An air cylinder behind a truck gearbox shifts its range: a piston 69.9 mm across and 16 mm thick, on a 21.94 mm bar, moves 20 mm under 4.1 bar from either side. Measured rearward from the cylinder's mounting face, the piston's front face travels from 19.5 to 39.5 mm and the bar's O-ring from -18.5 to 1.5 mm; the plate in front has a 38 mm hole and four M8 threads on an 88 mm circle at 45°, a yoke on the bar comes back to -70 mm, and a neighbouring boss leaves 64 mm of radius. A cover on a 0.5 mm gasket closes the rear and stops the piston there, held by the same screws, and the front chamber is fed from above through an M10 x 1 elbow; 1,500 a year, oil mist in front, road spray behind.

Pressure hardly loads the walls, so wear and alignment decide. Cast iron is a good running surface for both bar and piston. The cylinder is sand cast, and its two bores are turned in one chucking so that they share an axis.

The nose, 36 mm across, passes through the plate and reaches 54.5 mm forward. That gives the bar a 22 mm guide 62 mm long, which holds the O-ring at both ends of its travel.

The 70 mm bore starts at 19.5 mm, where its floor stops the piston, and ends at 55 mm; with the gasket, that leaves the 20 mm stroke. A chamber of 52 mm ahead of the floor lets air from the port reach the piston even when it rests there.

The body is 108 mm across, inside the room given. The 9 mm screw holes leave 4.5 mm to the bore, and the hoop stress there is about 0.41 × 35 / 4.5 = 3 MPa.

CAD program (FreeCAD, mm):

```python
"""Range cylinder."""

import FreeCAD as App
import Part
from FreeCAD import Vector

GASKET = 0.5
EDGE = 0.8
CLEAR = {6: 6.6, 8: 9, 10: 11, 12: 14, 16: 18}
PORT = 10
PORT_DEPTH = 8
AIRWAY = 4
RANGE_THROW = 20
PLATE_X = 676
CYLINDER_D = 108
CYLINDER_BORE = 70
CYLINDER_X, PISTON = (622, PLATE_X + GASKET, 696), 16  # nose, joint, floor
CYLINDER_END = CYLINDER_X[2] + PISTON + RANGE_THROW - GASKET
AIR_ROOM = 52
PORT_X = CYLINDER_X[2] - 8  # low range
BAR_D = 22
NOSE_D = 36

# heights above the nose
joint = CYLINDER_X[1] - CYLINDER_X[0]
floor = CYLINDER_X[2] - CYLINDER_X[0]
room = floor - 12
length = CYLINDER_END - CYLINDER_X[0]
port = PORT_X - CYLINDER_X[0]

# half section (r, z) with its edges broken
points = [
    (NOSE_D / 2 - EDGE, 0),
    (NOSE_D / 2, EDGE),
    (NOSE_D / 2, joint),
    (CYLINDER_D / 2 - EDGE, joint),
    (CYLINDER_D / 2, joint + EDGE),
    (CYLINDER_D / 2, length - EDGE),
    (CYLINDER_D / 2 - EDGE, length),
    (CYLINDER_BORE / 2 + EDGE, length),
    (CYLINDER_BORE / 2, length - EDGE),
    (CYLINDER_BORE / 2, floor),
    (AIR_ROOM / 2 + EDGE, floor),
    (AIR_ROOM / 2, floor - EDGE),
    (AIR_ROOM / 2, room),
    (BAR_D / 2 + EDGE, room),
    (BAR_D / 2, room - EDGE),
    (BAR_D / 2, EDGE),
    (BAR_D / 2 + EDGE, 0),
]
section = Part.makePolygon([Vector(r, 0, z) for r, z in points + points[:1]])
chamber = Part.Face(section).revolve(Vector(0, 0, 0), Vector(0, 0, 1), 360)

# cylinder screws
for angle in (45, 135, 225, 315):
    screw = Part.makeCylinder(CLEAR[8] / 2, length, Vector(44, 0, 0))
    screw.rotate(Vector(0, 0, 0), Vector(0, 0, 1), angle)
    chamber = chamber.cut(screw)

# air port: spot face, thread, tapping drill and airway
top = Vector(0, CYLINDER_D / 2 - 1, port)
inward = Vector(0, -1, 0)
chamber = chamber.cut(Part.makeCylinder(16 / 2, 2, top, Vector(0, 1, 0)))
for diameter, depth in (
    (PORT, PORT_DEPTH + 2),
    (PORT - 1, PORT_DEPTH + 4),
    (AIRWAY, (CYLINDER_D - AIR_ROOM) / 2 + 2),
):
    chamber = chamber.cut(Part.makeCylinder(diameter / 2, depth, top, inward))

result = chamber
Part.show(result)
```
